In the gear box of a portable magnetic drill, this wheel takes the drive from the motor and slows it six to one. The motor's pinion has 10 teeth of module 0.6 with a profile shift of +0.45, turns at up to 21,600 rpm and runs 21 mm from the wheel's axis. Taking the shoulder on the gear shaft as datum, the wheel sits on an 8.02 mm seat, 9 mm long, with a 2 x 2 x 8 mm key whose top is 4.8 mm from the axis; the pinion's teeth reach from 1 to 12 mm above the shoulder, another gear turns 1 mm below it, and a fixed wall is 10 mm above. A circlip on the next shaft limits the radius to 23 mm. The shaft passes on 2.6 N m, in grease; 1,500 wheels a year.

Six to one from 10 teeth means 60 teeth. With a shift of -0.45 against the pinion's +0.45, the centre distance stays at 0.6 x 70 / 2 = 21 mm. The tips are 36.7 mm across, well inside the room.

The wheel is 9 mm wide: it fills its seat, leaves 1 mm to the wall above, and meshes over 8 mm. The tooth load is 2.6 N m / 18 mm = 145 N, so bending is no problem. Wear is, as the teeth pass at almost 7 m/s.

It is therefore case-hardened 16MnCr5, with a case only 0.12 mm deep so that teeth this small keep a tough core. It is a plain disc, turned, broached and hobbed, and the bore is ground to 8 mm after hardening. That makes a 0.02 mm press fit, which centres the wheel. The key backs it up, with 0.2 mm free above it so that it cannot push the wheel off centre.

CAD program (CadQuery, mm):

```python
"""First wheel."""

from math import acos, cos, pi, radians, sin, tan
import cadquery as cq

WHEEL_TEETH = (0.6, 60, -0.45)
BACKLASH = 0.04
WHEEL_H = 9


def tip(module, teeth, shift):
    return module * (teeth + 2 + 2 * shift)


def toothed(module, teeth, shift, backlash=BACKLASH):
    """The outline of a 20 degree involute gear, with a tooth on +x."""
    pitch_r = module * teeth / 2
    base, root, top = pitch_r * cos(radians(20)), pitch_r - (1.25 - shift) * module, tip(module, teeth, shift) / 2
    involute = lambda r: tan(acos(base / r)) - acos(base / r)
    half = (module * (pi / 2 + 2 * shift * tan(radians(20))) - backlash) / (2 * pitch_r) + involute(pitch_r)
    middle = (root + top) / 2

    def point(r, side, tooth):
        angle = 2 * pi * tooth / teeth + side * (half - involute(r))
        return r * cos(angle), r * sin(angle)

    outline = cq.Workplane("XY").moveTo(*point(root, -1, 0))
    for k in range(teeth):
        if k > 0:
            outline = outline.lineTo(*point(root, -1, k))
        outline = (
            outline.threePointArc(point(middle, -1, k), point(top, -1, k))
            .lineTo(*point(top, 1, k))
            .threePointArc(point(middle, 1, k), point(root, 1, k))
        )
    return outline.close()


WHEEL_BORE = 8
WHEEL_WAY = (2.04, 5)

keyway = cq.Workplane("XY").box(WHEEL_WAY[1], WHEEL_WAY[0], WHEEL_H, centered=(False, True, False))

wheel = (
    toothed(*WHEEL_TEETH)
    .extrude(WHEEL_H)
    .faces(">Z")
    .workplane(origin=(0, 0, 0))
    .hole(WHEEL_BORE)
    .cut(keyway)
)

result = wheel
```
